Lower end of a reusable funnel that a lever clamps onto a membrane; 1,000 a year. Heights are in mm from the membrane's top.

- Bowl: 1 thick, with a 45 hole in its flat bottom, underside at 15.95.
- Gasket: silicone ring, 38 inside, 3.5 cord. It stands on the membrane, is squeezed by 0.7 and must lift off with the funnel.
- Support: a table 50 across reaches 0.45, above a wider shoulder at -3.55. It centres the foot, but unless the rim is pushed only the gasket may bear.
- Lever: turns on two opposite pins, 5 x 10, at 6.45, with ends 32 from the axis. Its plates are 57.1 apart, with a 0.5 wave washer inside each. Each pulls down with up to 63 N.

40 N may press the bowl's rim, 40 off the axis. Samples run through, and the part is autoclaved at 121 °C.

What matters is that the gasket alone is pressed, evenly, and comes away with the funnel. The foot is turned from hollow 316 bar, since its passage is 38 mm wide, and then polished.

The gasket's recess is 44.5 mm across for a ring of 45 mm, so it grips the ring. Its roof lies 2.8 mm above the membrane, which squeezes the 3.5 mm cord by 0.7 mm, or 20%.

A skirt of 50.2 mm bore centres on the 50 mm table and has a lead-in at its mouth. It ends 0.4 mm above the shoulder, and the face inside it stays 0.4 mm above the table, so unless the rim is pushed only the gasket bears.

The 56 mm outside leaves 0.55 mm on each side for the wave washers. The pin holes are blind: 1 mm of steel remains between the drill's point and the passage.

On top, a 44.9 mm pilot, 1 mm high, centres the bowl for welding and ends flush inside it.

The model, in FreeCAD:

```python
"""Funnel foot. Its origin lies on the axis, 13.55 below the membrane's top, which is at CLAMP_Z."""

import FreeCAD as App
import Part
from FreeCAD import Vector

SEAT_DEPTH = 0.6
OPEN_D = 38
MEMBRANE_T = 0.15
TABLE_D = 50
HOLDER_D, HOLDER_H, HOLDER_STEP = 56, 14, 10
GASKET_CORD, GASKET_SQUEEZE = 3.5, 0.7  # 90 N; the pivots' play gives 0.1 back
PIN_D = 5
PIN_IN = 6
PIN_Z = 4
PIN_GAP = 16
FOOT_TOP, NECK_D, NECK_H, BOWL_HOLE = 24.5, 47, 5, 45
BOWL_T = 1
CLAMP_Z = HOLDER_H - SEAT_DEPTH + MEMBRANE_T
GASKET_TOP = CLAMP_Z + GASKET_CORD - GASKET_SQUEEZE


def profile(points):
    """The half section of a round piece, from (diameter, z) points."""
    corners = [Vector(d / 2, 0, z) for d, z in points]
    return Part.Face(Part.makePolygon(corners + corners[:1]))


def pin_holes(z):
    """Two blind holes for grooved pins, opposite each other, with the drill's point."""
    floor = HOLDER_D / 2 - PIN_IN - 0.5
    along = Vector(0, 1, 0)
    point = Part.makeCone(0, PIN_D / 2, 0.3 * PIN_D, Vector(0, floor - 0.3 * PIN_D, z), along)
    hole = Part.makeCylinder(PIN_D / 2, HOLDER_D - floor, Vector(0, floor, z), along).fuse(point)
    return hole.fuse(hole.mirror(Vector(0, 0, 0), along))


d, low, face, top = HOLDER_D, HOLDER_STEP + 0.4, HOLDER_H + 0.4, FOOT_TOP + NECK_H
skirt, recess, pilot = TABLE_D + 0.2, OPEN_D + 2 * GASKET_CORD - 0.5, BOWL_HOLE - 0.1
section = profile([
    (OPEN_D, GASKET_TOP), (recess, GASKET_TOP), (recess, face),  # grips the gasket, which presses the membrane's edge
    (skirt, face), (skirt, low + 0.6), (skirt + 1.2, low), (d - 0.6, low), (d, low + 0.3), (d, FOOT_TOP - 1), (d - 2, FOOT_TOP), (NECK_D, FOOT_TOP), (NECK_D, top),
    (pilot, top), (pilot, top + BOWL_T), (pilot - 2, top + BOWL_T), (OPEN_D, FOOT_TOP - 1)])  # the pilot centres the bowl and ends flush inside it
foot = Part.makeSolid(section.revolve(Vector(0, 0, 0), Vector(0, 0, 1), 360))

neck_root = [e for e in foot.Edges
             if isinstance(e.Curve, Part.Circle)
             and abs(e.Curve.Radius - NECK_D / 2) < 1e-4
             and abs(e.Curve.Center.z - FOOT_TOP) < 1e-4]
foot = foot.makeFillet(2, neck_root)

result = foot.cut(pin_holes(PIN_Z + PIN_GAP)).removeSplitter()
Part.show(result)
```
